A spraying drone carries two satellite antennas on short tube masts above its hub. This piece joins a mast to what lies at its end, and one shape must serve both ends. Sizes run from the centre of its seat face.

- Mast: raw tube, 10 mm outside, 1 mm wall, on the centre line.
- Lower end: sits on a 1.5 mm plate, through which an M5 x 10 screw comes.
- Upper end: carries an antenna with a central M5 stud, 8 mm long.
- A 7 mm cable socket hangs from the antenna, its centre 15 mm off the axis. Keep clear of it.
- Load: a 65 g antenna at 3 g, 176 mm above the lower seat.
- Spray mist and daily washing.
- 480 a year.

The load is only 0.065 x 9.81 x 3 = 1.9 N, or 0.34 N m at the lower seat, so the neighbours set the sizes. Everything is round about one axis, so I turn it from 6061 bar.

The floor is 10 mm thick and tapped M5 right through. The stud fills 8 mm of it and the plate screw 8.5 mm, so neither reaches the tube.

The socket is 14 mm deep and 10.3 mm wide. The 0.3 mm of play takes raw tube and leaves a film for adhesive.

The flange is 22 mm across for a steady seat. The cable socket comes within 11.5 mm of the axis, which leaves 0.5 mm. A 45 degree cone leads from the 4 mm flange to a 15 mm neck, with over 2 mm of wall round the tube.

The part in FreeCAD (millimetres):

```python
"""Mast foot."""

import FreeCAD as App
import Part
from FreeCAD import Vector

LEAD_IN = 0.5
TUBE_BOND = 0.3
MAST_D = 10
MAST_FOOT = dict(flange=22, lip=4, neck=15, high=24, floor=10, rod=MAST_D, screw=5)


def turned(*points):
    """The half section of a round piece, from (diameter, z) corners."""
    corners = [Vector(d / 2, 0, z) for d, z in points]
    return Part.Face(Part.makePolygon(corners + corners[:1]))


def mast_foot(flange, lip, neck, high, floor, rod, screw):
    section = turned((screw, 0), (flange, 0), (flange, lip), (neck, lip + (flange - neck) / 2), (neck, high - LEAD_IN), (neck - 2 * LEAD_IN, high),
                     (rod + TUBE_BOND, high), (rod + TUBE_BOND, floor), (screw, floor))
    return section.revolve(Vector(0, 0, 0), Vector(0, 0, 1), 360)


result = mast_foot(**MAST_FOOT)
Part.show(result)
```
